Each wheel of a loaded robot turns on a hub that joins it to its bearings and gearmotor. All depths run inward from the wheel's seating face. The wheel has a 20.4 mm bore through 2.4 mm of steel, four M5 screws on a 54 mm circle and one central M3, all through a 2 mm steel disc that covers the bore. The wheel's back is flat for 64 mm across, then bends inward round the hub. Four M4 nuts, 8.1 mm across corners, stand 5 mm out of its back on a 50 mm circle, 25° from the screws. Two bearings of 15 mm bore occupy depths 8.8 to 15.8 and 23.9 to 30.9, with a loose spacer between; their inner rings are 19.2 mm outside. Their fixed housing, 36 mm across, ends at depth 8.8. An 8 mm shaft enters from behind to depth 15.8, its 2 mm wide key standing 0.8 mm proud from depth 33.8 to 17.8. The tyre's radius is 75 mm. Loads are 82 N of weight, 65 N sideways at the ground and 4.9 N m of torque. 1,200 a year.

Bearing journal, shaft bore and wheel pilot must share one axis, so this is a lathe part. 6061 is quick to turn and strong enough: the worst bending, 6 N m, falls under the outer bearing, where the 15 mm journal is hollowed to 10.4, and gives about 24 MPa.

The journal is 15.01 for a light press. An 18.5 shoulder stops the first ring without touching the outer one, and a circlip groove behind the second keeps both on.

The keyway is broached 1 mm deep from the open end into a 10.4 relief that takes the chips. The key's 14 mm straight flank presses with 1,225 / (0.8 x 14) = 109 MPa, under half the alloy's yield.

The flange is 64 across and 8 thick, tapped for the M5 screws. Four 8.5 holes swallow the rim's nuts and clock the wheel. A 20 mm pilot, 2.4 high, centres it, and the M3 thread runs 10 deep from its face.

The part in CadQuery (millimetres):

```python
"""Hub. z = 0 is the wheel's seating face and z points outward, so the depths are negative.

hull_y, mount_w, housing_w, hub_face_w and the two bearings' places are measured along the axle from the robot's middle.
"""

import cadquery as cq

track = 300
hull_y = 118
shaft_d = 8
key_w = 2
key_l = 16
key_z = 12
hub_key_depth = 1
lead_in = 0.5
boss_l = 7
mount_flange_t = 3
mount_w, mount_l = hull_y - boss_l, boss_l + mount_flange_t
housing_w = mount_w + mount_l
housing_l = 19
bearing_d = 15
bearing_b = 7
spacer_l = 8.1
outer_bearing_w = housing_w + housing_l - bearing_b
inner_bearing_w = outer_bearing_w - spacer_l - bearing_b
nose_groove_d = 14.3
nose_groove_w = 1.1
rim_t = 1.2
bolt_pcd = 54
rim_stud_pcd = 50
rim_stud_angle = 20
hub_face_w = track / 2 - rim_t
hub_flange_d, hub_flange_t, hub_pilot_d, hub_pilot_h = 64, 8, 20, 2 * rim_t
hub_shoulder_d, hub_journal_d, nut_pocket = 18.5, bearing_d + 0.01, 8.5  # the rim's nuts sit in the pockets and clock the wheel
hub_shoulder_z = outer_bearing_w + bearing_b - hub_face_w
nose_groove_z = inner_bearing_w - nose_groove_w - hub_face_w
hub_nose_z = nose_groove_z - 1.6
chip_room_d, chip_room_l, key_end_room = 10.4, 4.5, 0.5  # run-out of the keyway, past the key's end
hub_bore_z = mount_w + key_z + key_l / 2 + key_end_room + chip_room_l - hub_face_w
centre_core, centre_thread = 2.5, 10  # M3

c, thread_z = lead_in, hub_pilot_h - centre_thread
flange, pilot, shoulder, journal, bore, core = (d / 2 for d in (hub_flange_d, hub_pilot_d, hub_shoulder_d, hub_journal_d, shaft_d, centre_core))
drilled = bore - 0.1

# A half section (r, z) with straight sides.
profile = [
    (bore + c, hub_nose_z), (journal - c, hub_nose_z), (journal, hub_nose_z + c), (journal, hub_shoulder_z), (shoulder, hub_shoulder_z),
    (shoulder, -hub_flange_t), (flange - c, -hub_flange_t), (flange, c - hub_flange_t), (flange, -c), (flange - c, 0), (pilot, 0),
    (pilot, hub_pilot_h - c), (pilot - c, hub_pilot_h), (3 / 2, hub_pilot_h), (3 / 2, thread_z), (core, thread_z),
    (core, hub_bore_z + 0.6 * (drilled - core)), (drilled, hub_bore_z), (bore, hub_bore_z), (bore, hub_nose_z + c),
]
part = cq.Workplane("XZ").polyline(profile).close().revolve(360, (0, 0, 0), (0, 1, 0))

nose_groove = cq.Workplane("XY", origin=(0, 0, nose_groove_z)).circle(journal + 1).circle(nose_groove_d / 2).extrude(nose_groove_w)
chip_room = cq.Workplane("XY", origin=(0, 0, hub_bore_z)).circle(chip_room_d / 2).extrude(-chip_room_l)
keyway = cq.Workplane("XY", origin=(0, 0, hub_nose_z)).box(
    bore + hub_key_depth, key_w, hub_bore_z - chip_room_l - hub_nose_z, centered=(False, True, False)
)
part = part.cut(nose_groove).cut(chip_room).cut(keyway)

part = (
    part.copyWorkplane(cq.Workplane("XY"))
    .polarArray(bolt_pcd / 2, 45, 360, 4)
    .hole(5)  # M5
)
part = (
    part.copyWorkplane(cq.Workplane("XY"))
    .polarArray(rim_stud_pcd / 2, rim_stud_angle, 360, 4)
    .hole(nut_pocket)
)

result = part
```
